A fall arrest on a welding boom hangs on a steel beam 320 mm long, 50.8 mm deep front to back and 31.75 mm high, with 345 MPa yield and two 16 mm upright holes 16 mm either side of its middle. In a fall the middle is pushed up with 40 kN at those holes while pins hold the ends down, acting 146 mm from the middle, and the beam alone isn't strong enough. Design the piece that stiffens its top and also anchors a 180 N tension spring 30 mm right of the middle and 36 mm above the beam, in front of it; chain anchors begin 116 mm from the middle, and screw heads 24 mm across sit over the holes, centred 33.5 mm behind the beam's front edge. Sixty are needed a year.

At the holes the moment is 20,000 × 130 = 2.6 kN m. The drilled beam has a section modulus of about 5,850 mm³, so alone it would see 445 MPa, well past its yield. An upright rib adds height where it counts: with a plate 52 mm high and 9.53 mm thick welded on top, the stress at the rib's edge falls to about 200 MPa, its offset to the front included. S235 is enough for that.

The rib is 220 mm long at its foot, which leaves 6 mm to each chain anchor. Where it ends, the moment is down to 0.72 kN m and the bare beam carries it at 84 MPa. It stands flush with the beam's front edge, 12 mm clear of the screw heads.

One M8 thread takes the spring's screw. The outline is cut from plate, with ends that slope in by 8 mm.

CAD program (CadQuery, mm):

```python
"""Rocker web, drawn lying on its back: x = 0 is the beam's middle, y rises from the beam's top and z points to the front."""

import cadquery as cq

SADDLE_Z = 1264
SADDLE_H = 764
SADDLE_TOP = SADDLE_Z + SADDLE_H / 2
ROCKER_T = 31.75
ROCKER_Z = SADDLE_TOP + 16
ROCKER_TOP = ROCKER_Z + ROCKER_T
WEB_W, WEB_H, WEB_T = 220, 52, 9.53
CATCH_SPRING_TOP = (30, ROCKER_TOP + 36)


def mirrored(half):
    """An outline from its +x half."""
    return [*half, *[(-x, y) for x, y in reversed(half)]]


result = (
    cq.Workplane("XY")
    .polyline(mirrored([(WEB_W / 2, 0), (WEB_W / 2 - 8, WEB_H)]))
    .close()
    .moveTo(CATCH_SPRING_TOP[0], CATCH_SPRING_TOP[1] - ROCKER_TOP)
    .circle(8 / 2)
    .extrude(WEB_T)
)
```
